A mobile robot shows its state by a red line of light along each side, in the gap between its upper and lower covers. This part carries the light from an LED strip out to the gap.

Measured from the midpoint between its two screws:
- The M5 screws stand 300 mm apart along the robot, on flanged bushes 14 mm across whose tops form the seat.
- The strip is 392 mm long, 5.5 mm deep and 3 mm high, and sticks to the part's inner edge. Part and strip must end within 24 mm inward.
- The cover's ledge ends 32 mm outward. The light should leave near there, but behind the ledge's edge.
- A safety scanner looks along the gap: nothing may stand more than 10 mm above the seat, screw heads included.
- A scanner housing begins 296 mm to one side.

Indoor use. 60 a year.

Light that enters one edge of a clear sheet leaves at the opposite edge, so a flat strip of red acrylic does the work. It is 3 mm thick, like the LED strip, so the whole height of the strip feeds it, and with the screw heads it stays well under the scanner's limit.

It is 470 x 42 mm. The inner edge lies 18 mm from the screw line, which leaves 6 mm for the 5.5 mm LED strip. The outer edge lies 24 mm from the screws, 8 mm behind the end of the ledge, where feet and boxes don't catch it. In length it runs 39 mm past the LEDs at each end, so the line of light fades out there.

The two holes are 6 mm for M5 screws: acrylic grows more than steel when warm, and a tight hole would crack. Laser cutting leaves a smooth, glossy edge, which suits both edges that pass light. The corners are rounded by 2 mm.

CAD program (CadQuery, mm):

```python
"""Side light guide."""

import cadquery as cq

SCREWS = 150
COVER_SCREW_IN = 24
GUIDE_T, GUIDE_W, LED_W, GUIDE_SIDE = 3, 42, 6, 470

# It lies on the bushes at z = 0: x along it, y inward. The origin is 24 mm inward of the midpoint between the screws.
result = (
    cq.Workplane("XY", origin=(0, -LED_W - GUIDE_W, 0))
    .box(GUIDE_SIDE, GUIDE_W, GUIDE_T, centered=(True, False, False))
    .edges("|Z")
    .fillet(2)
    .faces(">Z")
    .workplane(origin=(0, 0, 0))
    .pushPoints([(side * SCREWS, -COVER_SCREW_IN) for side in (-1, 1)])
    .hole(6)
)
```
